Ten ferrite magnets, each a 33° arc 70 mm long with an outside diameter of 131.9 mm, are glued into this ring, which closes their magnetic circuit (about 0.36 T over poles 34 mm wide) and passes the motor's 7.2 N·m to the aluminium rotor bell around it. The bell's 140 mm bore ends at a shoulder that reaches in to 136.4 mm; in the recess beyond lies a plastic cage 135.8 mm across, which the ring has to trap, and a fixed part of the stator begins 74.5 mm behind the shoulder. Some 3,000 a year are needed, and the joint with the bell must not slip from −15 to about 100 °C, or at 3,560 rpm.

The ring must carry flux, so it is steel: S235, turned from tube. Half of each pole's flux passes through the wall, which is 4.05 mm thick: 0.36 × 34 / 2 / 4.05 = 1.5 T. A 3 mm wall would see 2.0 T and saturate.

The outside is 140.09 mm, a press fit of 0.09 mm. Aluminium grows about 10 µm per metre and kelvin more than steel, so the grip is gone after 0.09 / (140 × 0.00001) = 64 K, at about 85 °C. The outside is therefore knurled lengthwise, though drawn plain. At 100 °C the bore has outgrown the ring by 140 × 0.00001 × 80 = 0.11 mm, so teeth only 140.09 mm across would stand 0.02 mm clear of it and slip. They must be raised to 140.3 mm over their crests; then they still bite (0.3 − 0.11) / 2 = 0.09 mm deep, and hold the torque when hot. A lead-in 2 mm long and 0.5 mm deep starts the ring straight in the bore.

The 132 mm bore leaves 0.05 mm for adhesive. Rotation presses the magnets outward into the ring, so they need no sleeve. The ring is as long as the magnets, 70 mm, and stays 4.5 mm clear of the stator. Its end face overlaps the cage by 1.9 mm all round.

CAD program (OpenSCAD, mm):

```openscad
// Flux ring. z = 0 is its rear end; the end with the lead-in, at z = 70, meets the bell's shoulder.

$fn = 360;

BORE_R = 70;
MAGNET_L = 70;
RING_R = 66;
RING_FIT = 0.09;

outside = BORE_R + RING_FIT / 2;

rotate_extrude()
    polygon([
        [RING_R, 0],
        [outside, 0],
        [outside, MAGNET_L - 2],
        [outside - 0.5, MAGNET_L],
        [RING_R, MAGNET_L]
    ]);
```
